When a drone's battery is pushed home, its plug enters a fixed socket. This part holds that socket against the push.

- Datum: underside of the frame plate above, on the centre line; heights run downwards.
- The plate has two 3.4 mm holes at y = ±21 mm, 3.2 mm ahead of this part's rear face.
- The socket bears on the rear face, centred 55.1 mm down, with M3 threads at y = ±21 mm.
- A sheet-metal tab lies against the same rear face, with 3.4 mm holes at y = ±21 mm, 81.5 mm down. Its bend, 2.5 mm in outside radius, starts 88 mm down.
- Four power leads of 6.4 mm and a signal lead leave the socket forwards, through this part.
- Push: 50 N. The socket should give less than 0.1 mm.
- 400 a year; damp air.

All the fixings lie at y = ±21 mm, so two posts in those lines carry the push directly. Each post is 8 mm wide and 6.35 mm thick. With 25 N on each, between supports 81.5 mm apart, the socket gives about 0.02 mm.

Two 4 mm crossbars tie the posts above and below the socket's centre. They leave a window 34 × 16 mm, enough for four 6.4 mm leads side by side.

The outline is laser-cut from 7075 plate, and the finished part is anodised against the damp air. The thickness leaves room for M3 threads in the top edges, 7.5 mm deep, so the frame plate needs only plain holes. The socket's screws pass through 3.4 mm holes, and the tab's screws go into threads in the posts. The feet end 86 mm down, above the tab's bend, so that the faces meet flat.

The part in CadQuery (millimetres):

```python
"""Socket bracket. Here x runs across (the brief's y), y runs upwards with the frame plate's underside at 456.48, and z runs forwards from the rear face."""

import cadquery as cq

ARM_Z = 480
M3_CLEAR = 3.4
PLATE, FRAME_GAP = 1.52, 44
FLOOR_Z = ARM_Z - FRAME_GAP / 2
KEEL_Z = FLOOR_Z - PLATE
BAY_Z = 366
TRAY_T = 1.21
TRAY_TAB_SCREW = 9
RUNNER_H = 2.2
BAY_FLOOR = BAY_Z + TRAY_T
CASE_Z = BAY_FLOOR + RUNNER_H
PLUG_Z = 32
PLUG_H = 14
SOCKET_SCREW_Y = 21
BRACKET_T = 6.35
BRACKET_POST = 8
BRACKET_BAR = 4
BRACKET_FOOT = 4.5
PITCHES = {3: 0.5}

SOCKET_YS = (SOCKET_SCREW_Y, -SOCKET_SCREW_Y)
SOCKET_Z = CASE_Z + PLUG_Z


def tapped(size, thread):
    """Blind tapped hole with a drill point, running down -y from the origin."""
    d = size - PITCHES[size]
    depth = thread + 3 * PITCHES[size]
    return (
        cq.Workplane("XY")
        .polyline([
            (0, 0),
            (size / 2, 0),
            (size / 2, -thread),
            (d / 2, -thread),
            (d / 2, -depth),
            (0, -depth - 0.3 * d),
        ])
        .close()
        .revolve(360, (0, 0), (0, 1))
    )


def bracket():
    """Two posts that carry the battery's socket between the frame plate above and the sheet-metal tab."""
    foot = BAY_Z + BRACKET_FOOT
    posts = (
        cq.Workplane("XY")
        .pushPoints([(y, (KEEL_Z + foot) / 2) for y in SOCKET_YS])
        .rect(BRACKET_POST, KEEL_Z - foot)
        .extrude(BRACKET_T)
    )
    bars = (
        cq.Workplane("XY")
        .pushPoints([(0, SOCKET_Z + way * (PLUG_H + BRACKET_BAR + 2) / 2) for way in (1, -1)])
        .rect(2 * SOCKET_SCREW_Y, BRACKET_BAR)
        .extrude(BRACKET_T)
    )
    return (
        posts.union(bars)
        .edges("|Z")
        .filter(lambda e: foot + 1 < e.Center().y < KEEL_Z - 1)
        .fillet(3)
    )


piece = (
    bracket()
    .faces(">Z")
    .workplane(origin=(0, 0, 0))
    .pushPoints([(y, SOCKET_Z) for y in SOCKET_YS])
    .hole(M3_CLEAR)
    .faces(">Z")
    .workplane(origin=(0, 0, 0))
    .pushPoints([(y, BAY_Z + TRAY_TAB_SCREW) for y in SOCKET_YS])
    .hole(3)
)
for y in SOCKET_YS:
    piece = piece.cut(tapped(3, 7.5).translate((y, KEEL_Z, BRACKET_T / 2)))

result = piece
```
